Each side of a kiosk's head carries a loudspeaker in a housing that ends in a flat oval seat, 78 x 76 mm. This part closes the housing and lets the sound out. 200 a year are needed.

Datum: the middle of the seat, u horizontal, v up.

- Speaker: 40 mm round, centred at the datum, directly behind.
- Two M4 socket screws lie deep in the housing. Their 3 mm hex key must pass with this part in place. It slopes 5° upward on its way out: its axis crosses the seat at (±27, 2.55), and is at (±27, 2.83) 3 mm in front of it.
- A child's finger, 8.6 mm thick, must not reach the speaker.
- Dark, smooth and easy to wipe; no fixings may show.
- The same piece must fit both sides of the head.

This is a flat disc with holes, so it is laser cut from 3 mm acrylic sheet that already has its colour and gloss. It needs no paint and no tool. It is bonded to the seat, since no fixing may show.

The diameter is 72 mm, which leaves 2 to 3 mm of the seat visible as an even border.

Sound passes through 19 holes of 3 mm: one in the middle, six on an 8 mm radius and twelve on a 16 mm radius. All lie over the 40 mm speaker, and none admits a finger.

Two holes are for the key, which measures 3.5 mm across its corners, so that the housing can be unscrewed although the cap is bonded. They are 5 mm wide at (±27, 2.7), because the key slopes. Holes of 4 mm at v = 3 would be too tight: at the seat the key reaches down to v = 2.55 - 1.75 = 0.8, such a hole only to 1.0, and the key would foul its edge by 0.2 mm. The 5 mm holes reach from v = 0.2 to 5.2, and the key at most from 0.8 at the seat to 2.83 + 1.75 = 4.6 at the front. They clear it by 0.6 mm above and below, and still admit no finger. The pattern is symmetrical about the vertical, and one piece fits left and right.

CAD program (CadQuery, mm):

```python
"""Ear cap. A speaker grille, with a hole for the key over each ear screw."""

import math
import cadquery as cq


def sin(degrees):
    return math.sin(math.radians(degrees))


def cos(degrees):
    return math.cos(math.radians(degrees))


def ring_of(radius, angles):
    return [(radius * cos(angle), radius * sin(angle)) for angle in angles]


CAP_D = 72
CAP_T = 3
EAR_SCREW_Y = 27
KEY_V = 2.7  # the key slopes upward through the cap, from 2.55 to 2.83


result = (
    cq.Workplane("XY")
    .circle(CAP_D / 2)
    .extrude(CAP_T)
    .faces(">Z")
    .workplane(origin=(0, 0, CAP_T))
    .pushPoints([(0, 0)] + ring_of(8, range(0, 360, 60)) + ring_of(16, range(0, 360, 30)))
    .hole(3)
    .pushPoints([(-EAR_SCREW_Y, KEY_V), (EAR_SCREW_Y, KEY_V)])
    .hole(5)
)
```
